Datum: middle of the battery bay's open face. X points away from the robot's middle, Y to the rear, Z down.
- Closes a bay for one AA cell, from below. One shape serves both sides, turned round. 100,000 a year.
- Bay: 15 x 55.2 mm inside, walls 1.4 mm. The end walls may be notched to suit.
- The cell, up to 14.5 mm across, hangs 2.55 mm below the open face.
- An M2 threaded insert sits flush with the face at X 11.3, Y 14.6.
- Opening must need a tool, and no screw may come loose from the cover.
- A spur of the robot's arm hangs outside each end: 6 mm wide, centred at X -0.5, from 29.1 to 30.2 mm off the middle, lower edge at Z 2.5. The cover must stop it from moving outward.
- Sideways room: a switch slider at X 10.2 (Y ±9), the gear case at X -9.2.
- Indoor toy, often dropped.

The cover has to hold at both ends and open with one screw. I make it an ABS moulding, a trough 4 mm deep with 1.4 mm walls. Its floor lies 2.6 mm below the bay's face, just under the largest cell.

Four hooks, two on each end wall, enter notches in the bay. The cover goes up 1.2 mm outboard and slides inward, which the 1.3 mm of room before the slider allows. The barbs reach 1 mm. Their undersides need a side core at each end of the mould.

An ear at X 11.3 takes the screw, which locks the slide. The screw is necked to 1.4 mm and its thread is driven once through a 1 mm web with a 1.6 mm hole. Unscrewed, the thread draws back into a 2.4 mm bore above the web and stays there.

A tab at each end carries a lip that stands 0.2 mm outside the arm's spur and overlaps it by 0.9 mm in height. Closing the cover therefore locks the arms' feet too.

CAD program (FreeCAD, mm):

```python
"""Cell cover. The left cover, about the cell's middle; turned round, it is the right one. It slides inward onto four hooks,
and one captive screw locks it there. The lips on its end tabs keep the arms' feet in.
X and Y are the brief's, but Z points up here, and the bay's open face is at Z 10.5."""

import math

import FreeCAD as App
import Part
from FreeCAD import Vector

SIDES = (-1, 1)
WALL = 1.4
DRAFT = 1.0
PLAY = 0.2  # running and slip fits, on the diameter
GAP = 0.1  # between pieces that only pass or cover each other
CLEAR_D = 2.4
WELL_D = 4.8
LOCK_THREAD_L = 2.4
LOCK_NECK_D = 1.4
FRAME_R = 39.7
FRAME_LOW = 20.5
CELL_X = 23.5
BAY_W, BAY_END, BAY_Z = 15.0, 27.6, 10.5
COVER_Z, COVER_EDGE_R, COVER_TAB_W, COVER_TAB_H, COVER_LIP_H = 6.5, 2.6, 8.0, 1.3, 1.1
COVER_SCREW_X, COVER_SCREW_Y, COVER_EAR_D, COVER_SEAT_Z = 34.8, 14.6, 7.2, 7.0
HOOK_X = (-6.3, 4.7)
HOOK_W = 3.0
HOOK_BARB = 1.0
HOOK_H = 1.6
FOOT_BACK = BAY_END + WALL + GAP
SPUR_T = 1.1


def box(x0, x1, y0, y1, z0, z1):
    corner = Vector(min(x0, x1), min(y0, y1), min(z0, z1))
    return Part.makeBox(abs(x1 - x0), abs(y1 - y0), abs(z1 - z0), corner)


def tapered(x0, x1, y0, y1, z0, z1, angle=DRAFT):
    """The rectangle drawn from z0 to z1, narrowing toward z1."""
    x0, x1 = sorted((x0, x1))
    y0, y1 = sorted((y0, y1))
    wires = []
    for z in (z0, z1):
        t = abs(z - z0) * math.tan(math.radians(angle))
        points = [
            Vector(x0 + t, y0 + t, z),
            Vector(x1 - t, y0 + t, z),
            Vector(x1 - t, y1 - t, z),
            Vector(x0 + t, y1 - t, z),
        ]
        wires.append(Part.makePolygon(points + points[:1]))
    return Part.makeLoft(wires, True, True)


def bore(d, z0, z1):
    return Part.makeCylinder(d / 2, z1 - z0, Vector(x, COVER_SCREW_Y, z0))


def hook(x):
    """A cover's hook, with a lead-in under its barb, drawn out to both sides."""
    ledge, top = BAY_Z + HOOK_H + GAP, BAY_Z + 2 * HOOK_H + GAP
    back, tip = x + HOOK_W, x - HOOK_BARB
    outline = [
        (x, BAY_Z),
        (back, BAY_Z),
        (back, top),
        (tip, top),
        (tip, ledge + PLAY),
        (tip + PLAY, ledge),
        (x, ledge),
    ]
    points = [Vector(px, -FRAME_R, pz) for px, pz in outline]
    return Part.Face(Part.makePolygon(points + points[:1])).extrude(Vector(0, 2 * FRAME_R, 0))


half, x = BAY_W / 2 + WALL, COVER_SCREW_X - CELL_X
lip, tab_top, web = FOOT_BACK + SPUR_T + PLAY, COVER_Z + COVER_TAB_H, BAY_Z - LOCK_THREAD_L - GAP

cover = tapered(-half, half, -BAY_END - WALL, BAY_END + WALL, BAY_Z, COVER_Z)
long_edges = [
    e for e in cover.Edges
    if abs(e.CenterOfMass.z - COVER_Z) < 0.001 and abs(e.CenterOfMass.x) > half / 2
]
cover = cover.makeFillet(COVER_EDGE_R, long_edges)

# the screw's ear: a drafted block with a round end
ear_r, ear_x = COVER_EAR_D / 2, half - COVER_EDGE_R
ear = tapered(ear_x, 2 * x - ear_x, COVER_SCREW_Y - ear_r, COVER_SCREW_Y + ear_r, BAY_Z, COVER_Z)
ear = ear.common(box(ear_x - 1, x, COVER_SCREW_Y - 2 * ear_r, COVER_SCREW_Y + 2 * ear_r, COVER_Z - 1, BAY_Z + 1))
ear_low_r = ear_r - (BAY_Z - COVER_Z) * math.tan(math.radians(DRAFT))
ear_base = Vector(x, COVER_SCREW_Y, COVER_Z)
ear_end = Part.makeCone(ear_low_r, ear_r, BAY_Z - COVER_Z, ear_base, Vector(0, 0, 1), 180)
ear_end = ear_end.rotated(ear_base, Vector(0, 0, 1), -90)
cover = cover.fuse(ear.fuse(ear_end).removeSplitter()).removeSplitter()

trough = box(WALL - half, half - WALL, -BAY_END, BAY_END, COVER_Z + WALL, BAY_Z + COVER_EDGE_R)
trough = trough.makeFillet(COVER_EDGE_R - WALL, [e for e in trough.Edges if abs(e.Length - 2 * BAY_END) < 0.001])
cover = cover.cut(trough)

pieces = []
for j in SIDES:
    pieces.append(box(-COVER_TAB_W / 2, COVER_TAB_W / 2, j * BAY_END, j * (lip + SPUR_T), COVER_Z, tab_top))
    pieces.append(box(-COVER_TAB_W / 2, COVER_TAB_W / 2, j * lip, j * (lip + SPUR_T), tab_top, tab_top + COVER_LIP_H))
    wall = tapered(-half, half, j * BAY_END, j * (BAY_END + WALL), BAY_Z, FRAME_LOW)
    for neck in HOOK_X:
        pieces.append(hook(neck).common(wall))
cover = cover.multiFuse(pieces).removeSplitter()

# the screw's thread is driven through the web once, and draws back into the room above it
cover = cover.cut(bore(WELL_D, COVER_Z, COVER_SEAT_Z))
cover = cover.cut(bore(LOCK_NECK_D + PLAY, COVER_SEAT_Z, web))
cover = cover.cut(bore(CLEAR_D, web, BAY_Z))

result = cover.removeSplitter()
Part.show(result)
```
